- Carries the moving coil of a voice-coil actuator that steadies a floating table against floor vibration.
- Datum: the face of the sensor's circuit board, on the magnet's axis. The bobbin mounts here, over four 3.2 mm holes on a 34 mm square. Behind the board is a 45 mm square sensor block.
- The coil's two ends reach the board on 1 mm pins, 3 mm apart and 25.5 mm off the axis.
- Fixed magnet: 20 mm across, in a steel cup of 36 mm bore. The cup's rim is 5.5 mm from the datum, its floor 19.5 mm. The 5 mm high pole is centred at 8 mm.
- Table movement and misplacement reach 1.9 mm sideways; nothing may touch.
- Winding: 680 turns of 0.18 mm wire, about 0.2 mm over the enamel.
- Coil: 2 N peak; 0.12² x 42 ohm = 0.6 W of heat.
- Eight per platform make 1,600 a year, which can justify one small dedicated tool.

A metal bobbin moving in the magnet's field would carry eddy currents and drag the table along with the floor. Glass-filled PBT does not conduct and stays stiff in a thin wall beside a warm coil. At 1,600 a year it earns its mould; two slides form the winding room between the end walls.

The magnet and cup leave a ring from 20 to 36 mm. The bobbin fills 24 to 32 mm of it, so 2 mm stays free on each side against 1.9 mm of movement. The bore widens by 0.6° towards the free end to release the core, which leaves at least 1 mm of wall under the coil.

The winding room is 12 mm long and 2.8 mm deep: 33.6 mm² for 680 x 0.2² = 27 mm² of wire. It runs 3.5 mm past the 5 mm pole at each end.

The 2 mm flange reaches 28.5 mm out on one side, which puts the pins clear of the sensor block for soldering. A slot 0.5 mm deep leads the wires to them.

The part in CadQuery (millimetres):

```python
"""Bobbin. The winding room runs from z = 0 to 12; the datum, the face of the sensor's board, is at z = 14, and the free end points to -z."""

import math

import cadquery as cq

CUP_BORE = 36
MAGNET_D = 20
COIL_GAP = 2
BOBBIN_END = 2
BOBBIN_LIP = 1
COIL_ID = 26.4
COIL_L = 12
COIL_R = 0.3
FLANGE_W = 42
FLANGE_Y = 28.5
LEAD_SLOT_W = 5
LEAD_SLOT_DEPTH = 0.5
COIL_PIN_D = 1
COIL_PIN_PITCH = 3
COIL_PIN_Y = 25.5
SENSOR_PITCH = 34
BOBBIN_BORE, BOBBIN_D = MAGNET_D + 2 * COIL_GAP, CUP_BORE - 2 * COIL_GAP


def four(x, y):
    return [(x, -y), (x, y), (-x, y), (-x, -y)]


SENSOR_HOLES, COIL_PINS = four(SENSOR_PITCH / 2, SENSOR_PITCH / 2), [(s * COIL_PIN_PITCH / 2, COIL_PIN_Y) for s in (-1, 1)]


def boss(d, z0, z1):
    return cq.Workplane("XY", origin=(0, 0, z0)).circle(d / 2).extrude(z1 - z0)


def rims(body, *wanted):
    """The round edges about the z axis with these (diameter, z)."""
    return body.edges("%CIRCLE").filter(
        lambda e: any(
            abs(2 * e.radius() - d) < 0.1 and (e.Center() - cq.Vector(0, 0, z)).Length < 0.01
            for d, z in wanted
        )
    )


def cover(reach, thickness):
    """A plate with the four mounting holes that stands out on +y."""
    plate = (
        cq.Workplane("XY", origin=(0, -FLANGE_W / 2, 0))
        .box(FLANGE_W, FLANGE_W / 2 + reach, thickness, centered=(True, False, False))
        .edges("|Z")
        .fillet(2)
    )
    holes = cq.Workplane("XY").pushPoints(SENSOR_HOLES).circle(3.2 / 2).extrude(thickness)
    return plate.cut(holes)


body = (
    cover(FLANGE_Y, BOBBIN_END)
    .translate((0, 0, COIL_L))
    .union(boss(BOBBIN_D, -BOBBIN_LIP, 0))
    .union(boss(COIL_ID, 0, COIL_L))
)

# The bore widens by 0.6 degrees towards the lip
bore_l = BOBBIN_END + COIL_L + BOBBIN_LIP
bore = cq.Solid.makeCone(
    BOBBIN_BORE / 2 + bore_l * math.tan(math.radians(0.6)),
    BOBBIN_BORE / 2,
    bore_l,
    pnt=cq.Vector(0, 0, -BOBBIN_LIP),
)
body = body.cut(cq.Workplane(obj=bore))
body = rims(body, (COIL_ID, 0), (COIL_ID, COIL_L)).fillet(COIL_R)

# Lead slot, narrowing towards the coil
slot_end = COIL_ID / 2 + 2 * COIL_R
slot_end_w = LEAD_SLOT_W - 2 * (FLANGE_Y - slot_end) * math.tan(math.radians(90 - 89))
lead_slot = (
    cq.Workplane("XY", origin=(0, 0, COIL_L))
    .polyline([
        (-LEAD_SLOT_W / 2, FLANGE_Y),
        (-slot_end_w / 2, slot_end),
        (slot_end_w / 2, slot_end),
        (LEAD_SLOT_W / 2, FLANGE_Y),
    ])
    .close()
    .extrude(LEAD_SLOT_DEPTH)
)
pin_holes = (
    cq.Workplane("XY", origin=(0, 0, COIL_L))
    .pushPoints(COIL_PINS)
    .circle((COIL_PIN_D + 0.05) / 2)
    .extrude(BOBBIN_END)
)

result = body.cut(lead_slot).cut(pin_holes)
```
